The housing is the middle of a 40 mm square servo motor. It holds the stator, joins the two end shields and leads heat forward. Datum: axis in the front face; x right seen from the front, y back, z up.

- End shields meet it at y 0 and 67.5 with spigots of 36.95 x 3.5 and O-rings; M3 screws at (15.9, 15.9) and (-15.9, -15.9) enter 7.7.
- A 2 mm dowel enters the rear face 2.3 deep at (17.8, 10.7).
- Stator: 37.01 across, y 11.5 to 46.5, inserted from the front. Winding and resin behind it: 36.4 across, to y 53.6.
- Phase socket: 9.2 wide, top at z 15.8, centred on x 4, y 56. A 7.6 x 3.2 plug enters from above.
- Cable hood on top: M2.5 screws at x -3.5 and 11.5, y 56, entering 4.7. Earth screw M2.5 at x 6.5, y 61.5.
- M3 mounting screws with 6 mm washers pass along (-15.9, 15.9) and (15.9, -15.9).
- 0.96 N m, 28 W, IP65; 20,000 a year.

The mounting screws need two corners open over the full 67.5 mm, and the stator leaves only 0.9 mm of wall there. Casting draft of 1° would use 1.2 mm, so I extrude the section in 6063-T6, saw it and bore it.

The front bore is 37 mm and ends in a 0.3 mm shoulder at y 46.5, which stops the stator. Behind it, 36.4 mm clears the winding up to y 53.9. Both ends have 37 mm seats for the spigots.

The extruded hole has a flat pad at the top, 12.8 mm above the axis. Boring removes most of it; what remains, from y 53.9 to 63.5, carries the hood's threads. Their holes end about 0.7 mm above the pad's face, so water can't follow the threads in. A channel 9.6 mm wide in the pad guides the 9.2 mm socket and so clocks the stator. An 8.2 x 4.6 mm window above it lets the plug through. The earth thread goes right through into that channel, which is allowed because the hood covers it.

CAD program (CadQuery, mm):

```python
"""Housing. Origin: on the axis, in the front face.

Stations (..._Y) are measured from the motor's mounting face, which lies FLANGE_T in front of that origin.
"""

import math
import cadquery as cq

FRAME = 40
HALF = FRAME / 2
CORNER_R = 1.2
HOLE_CIRCLE = 45
HOLE = HOLE_CIRCLE / 2 * math.cos(math.radians(45))
TIE_HOLES = [(HOLE, HOLE), (-HOLE, -HOLE)]
RELIEF_R, RELIEF_EDGE_R = 3.1, 1.5  # the arc is centred on the mounting hole, and takes a knurled head or a washer of 6
RELIEF_WALL = HOLE - RELIEF_R
FLANGE_T = 5.5
SHIELD_Y = 73
LEAD_IN = 0.4
PITCH = {2: 0.4, 2.5: 0.45, 3: 0.5}
DRILL_POINT = 140
TIE_M = 3
TIE_THREAD = 9
TIE_DRILL = 10.5
OUTLET_M = 2.5
SEAT_D, SEAT_L = 37, 4
DOWEL_AT = (17.8, 10.7)
DOWEL_HOLE_D = 2.1
DOWEL_HOLE_L = 3
HOUSING_L = SHIELD_Y - FLANGE_T
EXTRUDED_D, PAD_Z, PAD_R = 35.6, 12.8, 2
CHANNEL_W, CHANNEL_Z, CHANNEL_R = 9.6, 16.1, 0.5
HEAD_ROOM_D, PAD_Y = 36.4, 59.4
HOOD_THREAD = 5.4
HOOD_DRILL = 6.1
PLUG_WINDOW_W, PLUG_WINDOW_L, PLUG_WINDOW_R = 8.2, 4.6, 1.3
EARTH_X = 6.5
EARTH_Y = 67
SHEET, LAYERS = 0.35, 100  # every stack is gauged to its length, +0 / -0.35, by a sheet more or less
STACK_L, STACK_Y = SHEET * LAYERS, 17
STACK_END = STACK_Y + STACK_L
BLOCK_H = 3.5
POST_H = 0.8
POTTING_CAP_H = 1.2
BOARD_T = 1.6
BOARD_Y = STACK_END + BLOCK_H + POST_H
PHASE_SOCKET = (9.2, 4.8, 4.5)
PHASE_SOCKET_Y = BOARD_Y + BOARD_T + POTTING_CAP_H + PHASE_SOCKET[1] / 2
HOOD_X, HOOD_Y = 4, 61.5
HOOD_SCREW_AT = 7.5
BACK = (0, 1, 0)


def tan(degrees):
    return math.tan(math.radians(degrees))


def from_behind(y):
    """The plane square to the shaft at y, for holes that are drilled from the rear: x to the right, y down."""
    return cq.Workplane(cq.Plane(origin=(0, y, 0), xDir=(1, 0, 0), normal=BACK))


def drilled(d, depth):
    """A blind hole down from z = 0, with the drill's point."""
    point = d / 2 / tan(DRILL_POINT / 2)
    return (
        cq.Workplane("XZ")
        .polyline([(0, 0), (d / 2, 0), (d / 2, -depth), (0, -depth - point)])
        .close()
        .revolve(360, (0, 0, 0), (0, 1, 0))
    )


def tapped(size, thread, depth):
    """A blind tapped hole down from z = 0."""
    return drilled(size - PITCH[size], depth).union(cq.Workplane("XY").circle(size / 2).extrude(-thread))


def placed(hole, places):
    """The hole at each point of a workplane, square to it."""
    return places.eachpoint(lambda loc: hole.val().moved(loc), useLocalCoordinates=True)


def body_corners():
    """The body's section, relieved behind the mounting holes: x, z and radius of each corner."""
    w = RELIEF_WALL
    return [(HALF, HALF, CORNER_R), (-w, HALF, RELIEF_EDGE_R),
            (-w, w, RELIEF_R), (-HALF, w, RELIEF_EDGE_R), (-HALF, -HALF, CORNER_R),
            (w, -HALF, RELIEF_EDGE_R), (w, -w, RELIEF_R), (HALF, -w, RELIEF_EDGE_R)]


def housing_body():
    corners = body_corners()
    body = cq.Workplane("XZ").polyline([c[:2] for c in corners]).close().extrude(-HOUSING_L)
    for x, z, radius in corners:
        body = body.edges(cq.selectors.NearestToPointSelector((x, HOUSING_L / 2, z))).fillet(radius)
    return body


def housing_hole():
    """The extruded hole, with the flat pad at the top and the channel in it."""
    r = EXTRUDED_D / 2
    pad = math.sqrt(r**2 - PAD_Z**2)
    return (
        cq.Workplane("XZ")
        .moveTo(-pad, PAD_Z)
        .threePointArc((0, -r), (pad, PAD_Z))
        .close()
        .extrude(-HOUSING_L)
        .edges("|Y")
        .fillet(PAD_R)
        .union(
            cq.Workplane("XZ")
            .center(HOOD_X, PAD_Z)
            .rect(CHANNEL_W, 2 * (CHANNEL_Z - PAD_Z))
            .extrude(-HOUSING_L)
        )
        .edges("|Y")
        .edges(
            cq.selectors.BoxSelector(
                (HOOD_X - CHANNEL_W / 2 - 0.1, 0, PAD_Z - 0.1),
                (HOOD_X + CHANNEL_W / 2 + 0.1, HOUSING_L, CHANNEL_Z + 0.1),
            )
        )
        .fillet(CHANNEL_R)
    )


def housing_bores():
    """Radius and y of the front bore (spigot seat, stator seat, room for the winding heads) and of the rear seat."""
    seat, stop, pad = SEAT_D / 2, STACK_END - FLANGE_T, PAD_Y - FLANGE_T
    front = [(seat + LEAD_IN, 0), (seat, LEAD_IN), (seat, stop), (HEAD_ROOM_D / 2, stop), (HEAD_ROOM_D / 2, pad)]
    rear = [(seat + LEAD_IN, HOUSING_L), (seat, HOUSING_L - LEAD_IN), (seat, HOUSING_L - SEAT_L)]
    return front, rear


def hood_holes():
    return [(HOOD_X + side * HOOD_SCREW_AT, HOOD_Y - FLANGE_T) for side in (-1, 1)]


housing = housing_body().cut(housing_hole())

for bore in housing_bores():
    housing = housing.cut(
        cq.Workplane("XY")
        .polyline([(0, bore[0][1]), *bore, (0, bore[-1][1])])
        .close()
        .revolve(360, (0, 0, 0), (0, 1, 0))
    )

tie_hole = tapped(TIE_M, TIE_THREAD, TIE_DRILL)
housing = housing.cut(placed(tie_hole, cq.Workplane("XZ").pushPoints(TIE_HOLES)))
housing = housing.cut(placed(tie_hole, from_behind(HOUSING_L).pushPoints([(x, -z) for x, z in TIE_HOLES])))

dowel_hole = drilled(DOWEL_HOLE_D, DOWEL_HOLE_L)
housing = housing.cut(placed(dowel_hole, from_behind(HOUSING_L).pushPoints([(DOWEL_AT[0], -DOWEL_AT[1])])))

hood_hole = tapped(OUTLET_M, HOOD_THREAD, HOOD_DRILL)
housing = housing.cut(placed(hood_hole, cq.Workplane("XY", origin=(0, 0, HALF)).pushPoints(hood_holes())))

earth_hole = (
    cq.Workplane("XY", origin=(EARTH_X, EARTH_Y - FLANGE_T, HALF))
    .circle(OUTLET_M / 2)
    .extrude(-HALF / 2)
)
plug_window = (
    cq.Workplane("XY", origin=(HOOD_X, PHASE_SOCKET_Y - FLANGE_T, HALF))
    .rect(PLUG_WINDOW_W, PLUG_WINDOW_L)
    .extrude(-HALF / 2)
    .edges("|Z")
    .fillet(PLUG_WINDOW_R)
)
housing = housing.cut(earth_hole).cut(plug_window)

result = housing
```
